Sheet for the stator core of a ring motor that drives an underwater thruster. Datum: motor axis, with one tooth on +x.
- The stack is about 22 mm long and slides into a 108 mm bore, landing on a ledge 106.4 mm across.
- The rotor turns inside. With its water gap and a protective skin it needs 93.4 mm.
- 28 poles, up to 3,500 rpm, so the field alternates at 817 Hz.
- 24 coils, one on each tooth: ten turns of wire, 1.0 mm over its enamel, laid in place by a needle and held against slipping inward. Four turns lie side by side along the tooth.
- Slots are lined with 0.15 mm paper.
- 18,900 sheets a year, all concentric.

At 817 Hz eddy currents decide the sheet: 0.35 mm M270-35A with an insulating coat, 63 to a stack of 22.05 mm.

The outside is 107.8 mm, an easy slide in the bore that still lands 0.7 mm on the ledge. Each tooth is 3.2 mm wide. Its flux splits two ways behind the slots, so the back needs half of that, and it has 1.8 mm. The slots reach 104.2 mm, which gives four 1.0 mm wires and the paper their room behind the tips.

The tips hold the coil in. They leave a 2.8 mm mouth, through which the needle and its wire pass. Slot corners have a 0.3 mm radius.

18,900 a year pay for a compound die. It cuts bore, slots and outline in one stroke, so they stay concentric. The outline is a plain circle; the slots themselves line up the stack.

CAD program (CadQuery, mm):

```python
"""Lamination."""

from math import atan2, cos, degrees, hypot, radians, sin
import cadquery as cq

SLOTS = 24
SHEET_T = 0.35
CORE_OD, CORE_ID = 107.8, 93.4
SLOT_OD, SLOT_CORNER, SLOT_MOUTH = 104.2, 0.3, 2.8
TOOTH_W, TIP_X = 3.2, 47.5


def polar(r, angle):
    return r * cos(radians(angle)), r * sin(radians(angle))


def slot():
    """The winding's room behind the tips, between tooth 0, which lies on +x, and the next."""
    pitch, middle = 360 / SLOTS, 180 / SLOTS
    outer_x = (SLOT_OD**2 - TOOTH_W**2) ** 0.5 / 2
    outer_angle = degrees(atan2(TOOTH_W / 2, outer_x))
    tip_r = hypot(TIP_X, TOOTH_W / 2)
    tip_angle = degrees(atan2(TOOTH_W / 2, TIP_X))
    return (
        cq.Workplane("XY")
        .moveTo(TIP_X, TOOTH_W / 2)
        .lineTo(outer_x, TOOTH_W / 2)
        .threePointArc(polar(SLOT_OD / 2, middle), polar(SLOT_OD / 2, pitch - outer_angle))
        .lineTo(*polar(tip_r, pitch - tip_angle))
        .lineTo(*polar(TIP_X / cos(radians(middle)), middle))
        .close()
        .extrude(SHEET_T)
        .edges("|Z")
        .filter(lambda e: abs(degrees(atan2(e.Center().y, e.Center().x)) - middle) > 1)
        .fillet(SLOT_CORNER)
    )


room = slot().val()
slots = cq.Workplane("XY").polarArray(0, 0, 360, SLOTS).eachpoint(lambda loc: room.moved(loc))

slot_mouths = (
    cq.Workplane("XY")
    .polarArray(TIP_X, 180 / SLOTS, 360, SLOTS)
    .rect(SLOT_OD / 2 - TIP_X, SLOT_MOUTH)
    .extrude(SHEET_T)
)

sheet = (
    cq.Workplane("XY")
    .circle(CORE_OD / 2)
    .circle(CORE_ID / 2)
    .extrude(SHEET_T)
    .cut(slots)
    .cut(slot_mouths)
)

result = sheet
```
